- Joins the front and rear hip arms on one side of a small walking robot, so that both legs swing together.
- Datum: the front pin. The rear pin is 140 mm behind it. Both are M3.5 screws that must turn freely.
- Both pins move on 20 mm arms through ±25°, so the part shifts 8.5 mm each way lengthwise and up to 1.9 mm outward.
- Obstacles with the arms square: round servo bosses of 7.5 mm radius, centred 10 mm inward at 50 and 90 mm back; and a post at 70 mm back, covering 0 to 10 mm outward.
- Another leg's links come in to 25 mm outward near 70 mm back.
- A straight kit strip, six 4 mm holes at 10 mm pitch, can be bolted underneath as a stiffener.
- Load: 36 N push or pull when a servo stalls.
- Handled by children; 2,000 a year.

The post rules out a straight bar, so this one steps outward. Its middle stretch runs 17 mm outside the pin line. With a 10 mm width, that leaves 2 mm to the post and, at full swing, over 1 mm to the links outside.

I make it in one piece, because two bolted knees could slip under load. It is laser-cut from 0.76 mm DC01 and painted. The ends are round, and the 4 mm holes include six at 10 mm pitch between the knees for the stiffening strip.

The 36 N on a 17 mm offset gives 612 N mm. At a knee's hole the section modulus is 11.9 mm³, so bending is 51 MPa, plus 8 MPa direct.

Buckling out of its flat plane is the real limit. A plain 140 mm bar of this section would buckle at about 39 N, too close to 36. With the strip bolted on I estimate 47 N, to be tested.

The part in OpenSCAD (millimetres):

```openscad
// Right tie bar.

$fn = 96;

PITCH = 10;
WIDTH = 10;
SHEET = 0.76;  // 22 gauge
HOLE = 4;
HIP_Y = 70;
TIE_BOW = 17;  // the right tie bar bows out round the servos and the post

eps = 0.01;

// The front pin, the two knees and the rear pin of the tie bar.
front = [0, 0];
first = [-TIE_BOW, sqrt(pow(5 * PITCH, 2) - pow(TIE_BOW, 2))];
second = first + [0, 5 * PITCH];
rear = [0, 2 * HIP_Y];
line = [front, first, second, rear];

module bar(start, end) {
    hull()
        for (p = [start, end])
            translate(p) cylinder(d = WIDTH, h = SHEET);
}

module hole_row(start, toward, holes) {
    step = (toward - start) / norm(toward - start) * PITCH;
    for (k = [0 : holes - 1])
        translate(start + k * step)
            translate([0, 0, -eps])
                cylinder(d = HOLE, h = SHEET + 2 * eps);
}

difference() {
    union()
        for (i = [0 : len(line) - 2])
            bar(line[i], line[i + 1]);

    hole_row(front, first, 5);
    hole_row(first, second, 6);
    hole_row(rear, second, 4);
}
```
